An M8 connector with eight pins sits in the side of a robot's tool flange. Design what holds it there.

The flange is 63 mm across. Its pocket is 13.2 mm along the flange's axis and 28.2 mm around it, with 1.7 mm corners and a floor 27 mm from that axis. Datum: pocket centre on the floor, x toward the tool face, y around the flange. The floor has an 8.2 mm hole in the centre, M2 threads right through to the flange's inside at y = 10 and -10, and a blind hole of 2.2 mm, 1.2 deep, at (4, 11).

The connector is 8 mm across, with a 10 mm collar from 3.5 to 5.5 above the floor and two flats just behind it. Its key must always face the tool, because an angled plug goes on. An 8 x 1 O-ring is available. Hands plug and tug at it, and splashes must stay out. Nothing may stand proud but the connector. 2,500 a year.

Moulding the carrier round the connector saves a nut and a seal between the two. The mould holds the key toward the tool face, plastic behind the collar stops the connector from being pushed in, and plastic filling the flats stops it from turning or pulling out. PBT with 30% glass is stiff and keeps its size.

The body is 13 x 28 mm, 0.1 mm free on each side, with 1 degree of draft. Its outer face follows the flange's 31.5 mm radius and lies flush: 4.5 mm thick in the middle, 1.2 at the ends.

Two countersunk M2 screws hold it, with their heads sunk below the curve. Their threads lead inside and lie beyond the O-ring, so the screws are bought pre-coated to lock and seal. By itself the outline would also fit turned by half, so a 2 mm peg at (4, 11) lets it in one way only.

On the back, a recess 10.6 mm across and 0.75 deep takes the O-ring. Its 1 mm cord is squeezed by a quarter between carrier and floor, round the connector.

The part in FreeCAD (millimetres):

```python
"""Socket carrier. Lies flush in the flange's side; its origin is on the socket's axis at the back of the collar, 3.5 above the pocket's floor. It is moulded round the socket, whose key the mould holds toward the tool face; a peg lets it in one way only."""

import math
import FreeCAD as App
import Part
from FreeCAD import Vector

CLEARANCE = {2: 2.4, 2.5: 2.9, 3: 3.4, 5: 5.5, 6: 6.6, 8: 9}
TOOL_D = 63
SOCKET_SEAT = 30.5
SOCKET_D = 8
SOCKET_L = 7
SOCKET_TAIL = 5
CARRIER_L = 28
CARRIER_W = 13
CARRIER_CORNER = 1.6
CARRIER_SCREW = 2
CARRIER_SCREW_HEAD = 3.8
CARRIER_SCREW_PITCH = 20
CARRIER_BACK = -3.5
CARRIER_SINK = -1.4
PEG = (4, 11)
PEG_D = 2
PEG_L = 1
SOCKET_GROOVE_D = 10.6
SOCKET_GROOVE_H = 0.75


def rounded_rectangle(width, length, radius, z):
    x, y = width / 2 - radius, length / 2 - radius
    centres = [(x, y), (-x, y), (-x, -y), (x, -y)]
    arcs = [Part.makeCircle(radius, Vector(cx, cy, z), Vector(0, 0, 1), 90 * k, 90 * k + 90)
            for k, (cx, cy) in enumerate(centres)]
    edges = []
    for arc, after in zip(arcs, arcs[1:] + arcs[:1]):
        edges += [arc, Part.makeLine(arc.Vertexes[-1].Point, after.Vertexes[0].Point)]
    return Part.Wire(edges)


def turned(corners):
    """A round piece about the Z axis, from the corners (r, z) of its half section."""
    points = [Vector(r, 0, z) for r, z in corners]
    profile = Part.Face(Part.makePolygon(points + points[:1]))
    return profile.revolve(Vector(0, 0, 0), Vector(0, 0, 1), 360)


CARRIER_SCREWS = [(0, CARRIER_SCREW_PITCH / 2), (0, -CARRIER_SCREW_PITCH / 2)]


def make_tool_socket():
    """Two flats behind the collar lock it in the carrier."""
    r = SOCKET_D / 2
    c = 0.3
    socket = turned([
        (0, -SOCKET_TAIL), (r - c, -SOCKET_TAIL), (r, -SOCKET_TAIL + c), (r, 0),
        (r + 1, 0), (r + 1, 2 - c), (r + 1 - c, 2), (r, 2),
        (r, SOCKET_L - c), (r - c, SOCKET_L), (0, SOCKET_L),
    ])
    for x in (r - 0.5, -r - 0.5):
        socket = socket.cut(Part.makeBox(1, SOCKET_D, 1.5, Vector(x, -SOCKET_D / 2, -1.5)))
    return socket


inset = SOCKET_L * math.tan(math.radians(1))
part = Part.makeLoft([
    rounded_rectangle(CARRIER_W, CARRIER_L, CARRIER_CORNER, CARRIER_BACK),
    rounded_rectangle(CARRIER_W - 2 * inset, CARRIER_L - 2 * inset, CARRIER_CORNER - inset, CARRIER_BACK + SOCKET_L),
], True, True)
part = part.common(Part.makeCylinder(TOOL_D / 2, CARRIER_L, Vector(CARRIER_L / 2, 0, -SOCKET_SEAT), Vector(-1, 0, 0)))

part = part.cut(Part.makeCylinder(SOCKET_GROOVE_D / 2, SOCKET_GROOVE_H, Vector(0, 0, CARRIER_BACK)))
part = part.fuse(Part.makeCone(PEG_D / 2 - 0.1, PEG_D / 2, PEG_L, Vector(*PEG, CARRIER_BACK - PEG_L)))

head, hole = CARRIER_SCREW_HEAD / 2, CLEARANCE[CARRIER_SCREW] / 2
screw = turned([(0, 2), (head + 0.2, 2), (head + 0.1, 0.1), (hole, hole - head), (hole, -3), (0, -3)])
for x, y in CARRIER_SCREWS:
    part = part.cut(screw.translated(Vector(x, y, CARRIER_SINK)))
part = part.cut(make_tool_socket())

result = part.removeSplitter()
Part.show(result)
```
